A robot's colour camera looks out through a hexagonal opening in its painted shell, and this part frames the lens and fills the opening. Take the shell's outer face at the centre of the opening as datum. The opening is 29.2 mm across corners, with two corners level. The lens is 15 mm in diameter and ends 0.3 mm in front of the datum; its circuit board, 45 x 22 x 1.6 mm, has its front face 11 mm behind. Two shell bosses, 19 mm to each side, end 9 mm behind the datum and have pilots for 2.2 mm tapping screws; the board has holes in line with them. The part sees only indoor handling, and visitors look straight at it. Yearly need: 40.

The part is small, visible and barely loaded, so it is sintered from PA12, sanded and painted black like a lens surround.

A hexagon 28.6 mm across corners leaves 0.3 mm at each corner for paint and powder tolerance. It stands 0.8 mm proud of the shell, so the lens sits 0.5 mm back from its front and is not the first thing a hand touches. The bore is 15.4 mm, 0.2 mm clear of the lens all round, with a 0.8 mm chamfer at its mouth.

At the back a flange of 45 x 25.6 mm, 2 mm thick, fills the space between bosses and board exactly. The same two screws pass through board and flange into the bosses, so camera and bezel are fixed together and the lens stays centred. The flange's holes are 2.6 mm.

CAD program (CadQuery, mm):

```python
"""Camera bezel."""

import cadquery as cq

BEZEL_R = 14.3
LENS_D = 15
BEZEL_SEAT, BEZEL_FLANGE, BEZEL_SCREWS = 9, 2, [(-19, 0), (19, 0)]
CLEAR = {2: 2.4, 2.2: 2.6, 2.5: 2.9, 3: 3.4, 4: 4.5, 5: 5.5}


flange = (
    cq.Workplane("XY")
    .workplane(offset=-BEZEL_SEAT)
    .rect(45, 2 * BEZEL_R - 3)
    .extrude(-BEZEL_FLANGE)
    .edges("|Z")
    .fillet(6)
)

bezel = (
    cq.Workplane("XY")
    .workplane(offset=-BEZEL_SEAT)
    .polygon(6, 2 * BEZEL_R)
    .extrude(BEZEL_SEAT + 0.8)
    .union(flange)
    .faces(">Z")
    .workplane(origin=(0, 0, 0))
    .hole(LENS_D + 0.4)
    .faces(">Z")
    .edges("%CIRCLE")
    .chamfer(0.8)
    .faces("<Z")
    .workplane(origin=(0, 0, 0))
    .pushPoints(BEZEL_SCREWS)
    .hole(CLEAR[2.2], BEZEL_FLANGE)
)

result = bezel
```
